Chilled water or glycol, -10 to 40 °C and up to 7 bar, leaves a chiller through this part, which also measures it and spills the excess. Datum: the outlet's axis, where it meets the front face of the 2 mm channel that stiffens the rear panel from inside.

- Outlet adapter, G1/2, on the axis from behind.
- Panel and channel: 24 mm hole 32 below the axis; M4 screws at ±11.5, 18.5 and 45.5 below. The channel's flanges stand forward, 26 to each side of the axis.
- Relief parts enter by that hole: a poppet with a 45° cone on an 8 mm seat 66 forward, then a spring, then an adjuster with M20 × 1.5 thread and an O-ring for a 16 mm bore. An M6 stop screw from below meets the adjuster 23 forward.
- Supply elbow, R3/8, at the front; spill hose, R3/8, from below.
- Probe, reaching 21 deep, and pressure sensor: both G1/4, from above.
- Insulation begins 29 to one side; 8 of foam tape goes round this part.
- 3,000 yearly.

Seven things screw in here, and separate fittings would mean a string of joints to leak. One block of C360 brass does it: it cuts fast, stands glycol and seals well. I saw it from flat bar, 32 × 70 × 118 mm, then drill and tap from four sides. With tape it is 24 mm to each side of the axis, 2 mm clear of the channel's flanges and 5 mm clear of the insulation.

A 12 mm gallery runs from end to end. The top face is 19 mm above the axis, so each G1/4 port has 10 mm of thread and the probe's tip reaches mid-stream. The probe's port is drilled on down as a 10 mm cross hole to feed the relief seat, which saves a bore and a plug.

Seat, 16 mm bore and M20 thread lie on one line and are cut from one side, so the cone closes squarely. A 30° lead-in lets the O-ring slide in uncut. The side walls beside the M20 thread are 6 mm.

CAD program (FreeCAD, mm):

```python
"""Manifold. The origin is the datum; z runs forward and y up, so it is drawn standing on its rear end."""

import math

import FreeCAD as App
import Part
from FreeCAD import Vector

Y = Vector(0, 1, 0)
Z = Vector(0, 0, 1)
O = Vector(0, 0, 0)
SIDES = (-1, 1)
M4 = (4, 0.7, 3.3)
M6 = (6, 1, 5)
G12 = (20.96, 1.814, 19)
G38 = (16.66, 1.337, 15.25)
G14 = (13.16, 1.337, 11.8)
BAR, WALL, VALVE_V, SENSOR_Z, PROBE_Z, SEAT_Z, MANIFOLD_L = 32, 19, -32, 30, 76, 66, 118  # WALL: over the outlet's axis and under the valve's
SPILL_Z = 9
VALVE_Z = 38
STOP_Z = 43
GALLERY_D = 12
CROSS_D = 10
SEAT_D = 8
VALVE_D = 16
ADJUST = 20
ADJUST_PITCH = 1.5
MANIFOLD_SCREWS = [(11.5 * s, v) for s in SIDES for v in (VALVE_V + 13.5, VALVE_V - 13.5)]
LEAD_IN = 1.3


def rod(d, length, way, at):
    return Part.makeCylinder(d / 2, length, at, way)


def threaded(*bores):
    tools = []
    for at, way, (d, _, core), length, depth in bores:
        tools += [rod(d, length, way, at), rod(core, depth, way, at)]
    return tools


MANIFOLD_BORES = [  # place, way, thread, its depth, drilled depth
    (O, Z, G12, 16, 20),
    (Z * MANIFOLD_L, -Z, G38, 14, 17),
    *[(Vector(0, WALL, z), -Y, G14, 10, 17) for z in (SENSOR_Z, PROBE_Z)],
    (Vector(0, VALVE_V - WALL, SEAT_Z - SPILL_Z), Y, G38, 12.5, 17),
    (Vector(0, VALVE_V - WALL, SEAT_Z - STOP_Z), Y, M6, 14, 17),
    (Vector(0, VALVE_V, 0), Z, (ADJUST, ADJUST_PITCH, ADJUST - ADJUST_PITCH), SEAT_Z - VALVE_Z - 2.5, SEAT_Z - VALVE_Z),
    *[(Vector(u, v, 0), Z, M4, 8.5, 11) for u, v in MANIFOLD_SCREWS],
]

seat = Vector(0, VALVE_V, SEAT_Z)
valve = [
    rod(VALVE_D, VALVE_Z - LEAD_IN, -Z, seat),
    Part.makeCone(VALVE_D / 2, VALVE_D / 2 + LEAD_IN * math.tan(math.radians(30)), LEAD_IN,
                  seat - Z * (VALVE_Z - LEAD_IN), -Z),
    rod(SEAT_D, PROBE_Z - SEAT_Z, Z, seat),
]

p = Part.makeBox(BAR, 2 * WALL - VALVE_V, MANIFOLD_L, Vector(-BAR / 2, VALVE_V - WALL, 0))
cuts = threaded(*MANIFOLD_BORES)  # the outlet is G1/2, the hoses' ports Rp3/8
cuts.append(rod(GALLERY_D, MANIFOLD_L, Z, O))
cuts.append(rod(CROSS_D, WALL - VALVE_V + SEAT_D / 2 + 1, -Y, Vector(0, WALL, PROBE_Z)))  # through the probe's port, down to the valve
cuts += valve
for tool in cuts:
    p = p.cut(tool)

result = p.removeSplitter()
Part.show(result)
```
